The removable outer wing of a drone ends in a flat face that butts against the centre wing, and a rib must form that face; there are two per aircraft, 40 a year. With y aft from the leading edge and z up from the chord line, it fills a 422 mm section (14% thick, 2% camber, skins 0.8 mm) back to a spar at y 325.8, and lets through a 30 mm carbon joiner at y 112, z 14.5, an 8 mm incidence pin at y 256, z 5, a 24 × 11 mm connector at y 185, z 8, and a 24 mm high tab of the 3 mm main web at y 136, z 8. The panel rises 2.8° while the rib stands upright; the joiner loads it with 340 N and the pin with about 110 N, and damp can reach it.

This rib holds four things in line with the centre wing, so accurate holes matter most. Laser-cut 4 mm birch plywood gives them in one flat cut, and varnish seals it against damp.

Its outline stops 0.15 mm inside the skins for glue, and its rear edge meets the spar over the full height. The section is shifted slightly upward to suit an upright rib in a rising panel.

The joiner has a 30.3 mm hole, again with a glue line; 340 / (30 × 4) = 2.8 MPa is easy for plywood. About 5.5 mm of wood remains above that hole. The pin's hole is 8.1 mm, since it sets the wing's angle. The connector and the web's tab have 0.2 mm of play, and the tab goes right through so that the web is keyed as well as glued.

A window from y 30 to 80 saves weight and leaves an 8 mm rim for the skins.

The model, in OpenSCAD:

```openscad
// Root rib.
// Stands upright in the rising panel, bonded to both skins and the rear spar, with the main web's tab through it.
//
// Drawn flat: x here is the wing's y, aft from the leading edge, and y here is the wing's z, up from the chord line.

$fn = 96;

SKIN = 0.8;  // wing and tail skins
GLUE = 0.15;  // epoxy line
SLOT_PLAY = 0.2;  // tabs and slots in plywood
RIB = 3;
FRAME = 4;
// four-digit section: shares of the chord; half of the trailing edge in mm
FOIL_THICKNESS = 0.14;
FOIL_CAMBER = 0.02;
FOIL_TAIL = 0.9;
DIHEDRAL = 2.8;
ROOT_CHORD = 422;
PANEL_SPAN = 1146;
PANEL_SWEEP = 46;
KINK_CHORD = 265;
HINGE_SHARE = 0.78;
SPAR_Y = 136;
RIB_RIM = 8;
ROOT_TAB = 24;
JOINER_Y = 112;
JOINER_Z = 14.5;
JOINER_D = 30;
PIN_Y = 256;
PIN_Z = 5;
PIN_D = 8;
PLUG_Y = 185;
PLUG_Z = 8;
PLUG_SIZE = [24, 11];
FAR = 600;  // a cut that runs through all
INSIDE = SKIN + GLUE;
FOIL_STEPS = 144;  // points along each surface
eps = 0.1;

function between(a, b, share) = a + (b - a) * share;

function panel_nose(x) = PANEL_SWEEP * x / PANEL_SPAN;
function panel_chord(x) = between(ROOT_CHORD, KINK_CHORD, x / PANEL_SPAN);
function panel_hinge_y(x) = panel_nose(x) + HINGE_SHARE * panel_chord(x);

// A point of the upper (1) or lower (-1) surface, at s squared of the chord.
function surface_point(s, chord, side) =
    let (
        u = s * s,
        half = 5 * FOIL_THICKNESS
            * (0.2969 * s - 0.126 * u - 0.3516 * pow(u, 2) + 0.2843 * pow(u, 3) - 0.1036 * pow(u, 4))
    )
    [chord * u, chord * (side * half + 4 * FOIL_CAMBER * u * (1 - u)) + side * FOIL_TAIL * u];

// The same point, moved inward by inset.
function foil_point(root, chord, side, inset) =
    let (
        d = surface_point(root + 1e-4, chord, side) - surface_point(root - 1e-4, chord, side),
        way = d / norm(d)
    )
    surface_point(root, chord, side) + [way[1], -way[0]] * (side * inset);

// The height of a surface at aim behind the nose, moved inward by inset.
function foil_z(aim, chord, side, inset, along, rounds = 5) =
    let (point = foil_point(sqrt(along / chord), chord, side, inset))
    rounds == 1 ? point[1] : foil_z(aim, chord, side, inset, along + aim - point[0], rounds - 1);

function height(x, y, side, inset = INSIDE) =
    let (aim = y - panel_nose(x))
    foil_z(aim, panel_chord(x), side, inset, aim);

// The section from its nose to the share end of its chord.
module foil_face(x, inset, end) {
    step = sqrt(end) / FOIL_STEPS;
    chord = panel_chord(x);
    translate([panel_nose(x), 0])
        polygon(concat(
            [for (k = [0 : FOIL_STEPS]) foil_point(k * step, chord, -1, inset)],
            [for (k = [FOIL_STEPS : -1 : 1]) foil_point(k * step, chord, 1, inset)]
        ));
}

// A lightening hole.
module rib_window(x, start, end, radius = 6) {
    inset = INSIDE + RIB_RIM;
    offset(r = radius) offset(delta = -radius)
        polygon([
            [start, height(x, start, -1, inset)],
            [end, height(x, end, -1, inset)],
            [end, height(x, end, 1, inset)],
            [start, height(x, start, 1, inset)]
        ]);
}

// What passes either face of the wing joint.
module joint_holes(x, joiner, pin) {
    rib_window(x, 30, 80);
    translate([JOINER_Y, JOINER_Z]) circle(d = joiner + 2 * GLUE);
    translate([PIN_Y, PIN_Z]) circle(d = pin);
    translate([PLUG_Y, PLUG_Z])
        square([PLUG_SIZE[0] + SLOT_PLAY, PLUG_SIZE[1] + SLOT_PLAY], center = true);
}

module root_rib() {
    linear_extrude(height = FRAME, center = true)
        difference() {
            translate([0, FRAME / 2 * tan(DIHEDRAL)])
                foil_face(FRAME, INSIDE, 0.985);
            // rear spar
            translate([panel_hinge_y(FRAME + 1) - RIB - 0.02, -100])
                square([FAR, 200]);
            // main web's tab
            translate([SPAR_Y, PLUG_Z])
                square([RIB + SLOT_PLAY, ROOT_TAB + SLOT_PLAY], center = true);
            joint_holes(FRAME, JOINER_D, PIN_D + 0.1);
        }
}

root_rib();
```
